At each end of a row of four LR14 cells in a plush toy, one of these joins the cell to a soldered lead; the same piece has to serve plus and minus, with the lead arriving on either side, so 40,000 are needed a year. Take the top of its plastic boss, with a 2.1 mm pilot hole, as datum: the cell's end face stands 5.5 mm beyond the hole, and the cell's axis lies 21 mm below. Between them is the bay's roof, with a window 9 mm wide that runs from 4.8 to 10.2 mm beyond the hole, and the bay's end wall stands 10.5 mm beyond it; the contact must press with about 4.5 N, carry up to 1.3 A and let cells be pushed in from below.

One strip can be spring, conductor and solder tag, so this is stamped from 0.38 mm spring steel and nickel-plated, because bare steel rusts and takes solder badly. A flat foot, 15 mm wide, sits on the boss with a 2.9 mm screw hole. A 1.3 mm solder eye on each side of the hole lets one piece serve both ends of the row.

The leaf is 8 mm wide, which leaves 0.5 mm each side in the window. It turns down through the roof and leans 8° toward the cell, so that its rounded crest meets the end face on the axis. With a 21 mm lever, 4.5 N needs about 2.9 mm of deflection (1.2 mm from the leaf, 1.1 mm from the bend and 0.6 mm from the foot out from the screw's head) and gives 4.5 × 21 / (8 × 0.38² / 6) = 490 MPa, which hardened spring steel stands. The leaf is drawn as a fitted cell holds it, but with its crest 0.2 mm into the end face; free, its crest must stand 2.9 mm past that face, which is 2.7 mm further toward the cell than drawn.

Below the crest the tip flares away for 5 mm, so a cell pushed up from below slides past it. The foot's wide part stops 1.5 mm short of the bend, so only the leaf is bent.

The part in CadQuery (millimetres):

```python
"""Terminal contact."""

import math
import cadquery as cq

CLEAR = 2.9
CELL_LENGTH = 50
CELL_Z = 18.5
STRIP, STRIP_RADIUS, LEAF_WIDTH = 0.38, 2.4, 8  # contact springs
LEAF_LEAN = 8
LEAF_FLARE = 50
LEAF_TIP = 5
LEAF_BITE = 0.2
FOOT_SET_BACK = 1.5
SOLDER_D = 1.3
CONTACT_Z, CONTACT_SCREW_Y, FOOT_BACK, TERMINAL_HALF, SOLDER_X = 39.5, 19.5, 4, 7.5, 5.4
TERMINAL = ((0,), TERMINAL_HALF, (-SOLDER_X, SOLDER_X))  # a solder eye on each side, so that it serves both ends


def leaf_legs():
    """The contact's foot (from the screw) and leaf, as flat lengths between the bends, so that its crest meets the cell's end on the axis."""
    lean, outer = math.radians(LEAF_LEAN), STRIP_RADIUS + STRIP
    # centres of the two bends: the foot turns down round the first, the tip flares out round the second
    crest = (CELL_LENGTH / 2 - LEAF_BITE + outer, CELL_Z)
    leaf = (CONTACT_Z - STRIP_RADIUS - CELL_Z - (outer + STRIP_RADIUS) * math.sin(lean)) / math.cos(lean)
    knee = crest[0] - (outer + STRIP_RADIUS) * math.cos(lean) + leaf * math.sin(lean)
    return knee - CONTACT_SCREW_Y, leaf


def polar(start, length, angle):
    """The point at a distance and angle from another."""
    a = math.radians(angle)
    return start[0] + length * math.cos(a), start[1] + length * math.sin(a)


def contact(leaves, half, eyes=()):
    """A contact with its screw at the origin and its foot on z = 0; the leaves hang down on the +y side."""
    foot, leaf = leaf_legs()
    front = foot - FOOT_SET_BACK
    strip = (
        cq.Workplane("XY")
        .moveTo(0, (front - FOOT_BACK) / 2)
        .rect(2 * half, front + FOOT_BACK)
        .moveTo(0, 0)
        .circle(CLEAR / 2)
        .extrude(STRIP)
    )
    if eyes:
        solder = cq.Workplane("XY").pushPoints([(x, 0) for x in eyes]).circle(SOLDER_D / 2).extrude(STRIP)
        strip = strip.cut(solder)

    # centres of the two bends, and the angles at which the strip enters and leaves them
    inner, outer = STRIP_RADIUS, STRIP_RADIUS + STRIP
    knee = (foot, -STRIP_RADIUS)
    crest = polar(polar(knee, inner + outer, -LEAF_LEAN), leaf, -90 - LEAF_LEAN)
    knee_mid, knee_end = (90 - LEAF_LEAN) / 2, -LEAF_LEAN
    crest_start = 180 - LEAF_LEAN
    crest_mid, crest_end = crest_start + LEAF_FLARE / 2, crest_start + LEAF_FLARE
    tip = LEAF_FLARE - 90 - LEAF_LEAN

    for x in leaves:
        spring = (
            cq.Workplane("YZ")
            .workplane(offset=x)
            .moveTo(foot - 2, STRIP)
            .lineTo(foot, STRIP)
            .threePointArc(polar(knee, outer, knee_mid), polar(knee, outer, knee_end))
            .lineTo(*polar(crest, inner, crest_start))
            .threePointArc(polar(crest, inner, crest_mid), polar(crest, inner, crest_end))
            .lineTo(*polar(polar(crest, inner, crest_end), LEAF_TIP, tip))
            .lineTo(*polar(polar(crest, outer, crest_end), LEAF_TIP, tip))
            .lineTo(*polar(crest, outer, crest_end))
            .threePointArc(polar(crest, outer, crest_mid), polar(crest, outer, crest_start))
            .lineTo(*polar(knee, inner, knee_end))
            .threePointArc(polar(knee, inner, knee_mid), (foot, 0))
            .lineTo(foot - 2, 0)
            .close()
            .extrude(LEAF_WIDTH / 2, both=True)
        )
        strip = strip.union(spring)
    return strip


result = contact(*TERMINAL)
```
